This part closes the top of a mains power module's sheet-metal case. Datum: x from the case's centre line, y from the rear wall's outside, z from the floor's outside; mm.

- Stay within 125 x 273 and z = 84.
- Side walls: inner faces at x = ±61.5, top edges at z = 76, screw holes at y = 25, 133, 222 and z = 71.
- Rear wall: inner face at y = 1, screw holes at (x, z) = (-55.5, 77) and (54, 77). Keep x = -51 to -15 free for a plug reaching z = 81.
- Six M3 spacers end at z = 83: (-55, 9.5), (-11, 9.5), (49, 9.5), (-24, 43), (22, 43), (2.5, 112).
- A front-panel lug backed by an M3 nut lies under z = 83 at (55, 264); it can pull forward with 75 N.
- All screws go in from outside and end flush.
- Earthed through its fixings; removable for repair.
- 50,000 a year.

Seven flush screws from above, eight more through the walls and no access from inside: that settles most of the shape. I use 1 mm 5052 aluminium, stamped in a progressive die, with inside bends of 1 mm.

Flanges 18 mm deep drop inside the side walls and overlap them by 10 mm. Holes for clinch nuts sit at z = 71, 5 mm from the flange's edge, so the wall screws have threads to pull on. The flanges start at y = 6, because further back they would run into the bends of the rear tabs.

Two rear tabs, 11.8 mm deep, take the other nuts. A shallower one, 44 mm long, lies between them, and the plug's space stays free. Reliefs separate each tab from the plate's edge beside it.

The seven holes on top are countersunk for 5.5 mm heads. The lug's 75 N bears on the countersink's cone, about 4.8 x 0.7 mm, so 22 MPa, which is little for this alloy. There is also one plain 5 mm hole.

The model, in OpenSCAD:

```openscad
// Cover.

$fn = 96;

WIDTH = 125;
HEIGHT = 84;
LENGTH = 273;
SHEET = 1;
SEAM = 0.2;
LAP_BOTTOM = 66;
LAP_START = 6;
REAR_SCREWS = [[-55.5, 77], [54, 77]];
COVER_TABS = [[-55.5, 9, 11.8], [17, 44, 4.2], [53, 12, 11.8]];  // middle, length, leg
SIDE_SCREWS_Y = [25, 133, 222];
SIDE_SCREWS_Z = 71;
COVER_HOLE = [-54, 127];
COVER_HOLE_D = 5;
CSK_D = 5.5;
CSK_HOLE = 4.1;
CLINCH_D = 4.2;
EAR_SCREW_X = 55;
EAR_SCREW_Z = -9;
EARTH_PILLAR = [-55, 9.5];
PILLAR = [2.5, 112];
SPACERS = [EARTH_PILLAR, PILLAR, [-11, 9.5], [49, 9.5], [-24, 43], [22, 43]];
EPS = 0.01;

SIDE_SEATS = [for (y = SIDE_SCREWS_Y) [y, SIDE_SCREWS_Z]];
COVER_SEATS = concat(SPACERS, [[EAR_SCREW_X, LENGTH + EAR_SCREW_Z]]);

// A square bend of inside radius t, with its root and its leg. middle lies on the outside corner,
// inward is the heading of the root and the leg points down.
module flange(middle, inward, length, leg, t = SHEET) {
    step = 360 / $fn;
    translate(middle)
        rotate([90, 0, inward])
            linear_extrude(height = length, center = true)
                polygon(concat(
                    [[3 * t, 0]],
                    [for (a = [90 : step : 180]) 2 * t * [1 + cos(a), sin(a) - 1]],
                    [[0, -leg], [t, -leg]],
                    [for (a = [180 : -step : 90]) t * [2 + cos(a), sin(a) - 2]],
                    [[3 * t, -t]]
                ));
}

// The notch that frees a flange from the edge beside it.
module relief(x, length, t = SHEET) {
    translate([x - length / 2 - t, t, HEIGHT - t - EPS])
        cube([length + 2 * t, 3 * t, t + 2 * EPS]);
}

// A countersunk hole of 90 degrees, down from the origin.
module csk_hole(d, csk_d, depth) {
    translate([0, 0, -depth - EPS])
        cylinder(h = depth + 2 * EPS, d = d);
    translate([0, 0, -csk_d / 2])
        cylinder(h = csk_d / 2 + EPS, r1 = 0, r2 = csk_d / 2 + EPS);
}

module bent_sheet() {
    start = SHEET + SEAM;
    difference() {
        translate([-(WIDTH - 8 * SHEET) / 2, start, HEIGHT - SHEET])
            cube([WIDTH - 8 * SHEET, LENGTH - start, SHEET]);
        for (tab = COVER_TABS)
            relief(tab[0], tab[1]);
    }
    for (tab = COVER_TABS)
        flange([tab[0], SHEET, HEIGHT], 90, tab[1], tab[2]);
    for (side = [-1, 1])
        flange(
            [side * (WIDTH / 2 - SHEET), (LENGTH + LAP_START) / 2, HEIGHT],
            side < 0 ? 0 : 180,
            LENGTH - LAP_START,
            HEIGHT - LAP_BOTTOM
        );
}

module side_holes() {
    for (p = SIDE_SEATS)
        translate([0, p[0], p[1]])
            rotate([0, 90, 0])
                cylinder(h = WIDTH, d = CLINCH_D, center = true);
}

module rear_holes() {
    for (p = REAR_SCREWS)
        translate([p[0], 0, p[1]])
            rotate([-90, 0, 0])
                cylinder(h = 2 * SHEET + EPS, d = CLINCH_D);
}

module cover() {
    difference() {
        bent_sheet();
        side_holes();
        rear_holes();
        for (p = COVER_SEATS)
            translate([p[0], p[1], HEIGHT])
                csk_hole(CSK_HOLE, CSK_D, SHEET);
        translate([COVER_HOLE[0], COVER_HOLE[1], HEIGHT - SHEET - EPS])
            cylinder(h = SHEET + 2 * EPS, d = COVER_HOLE_D);
    }
}

cover();
```
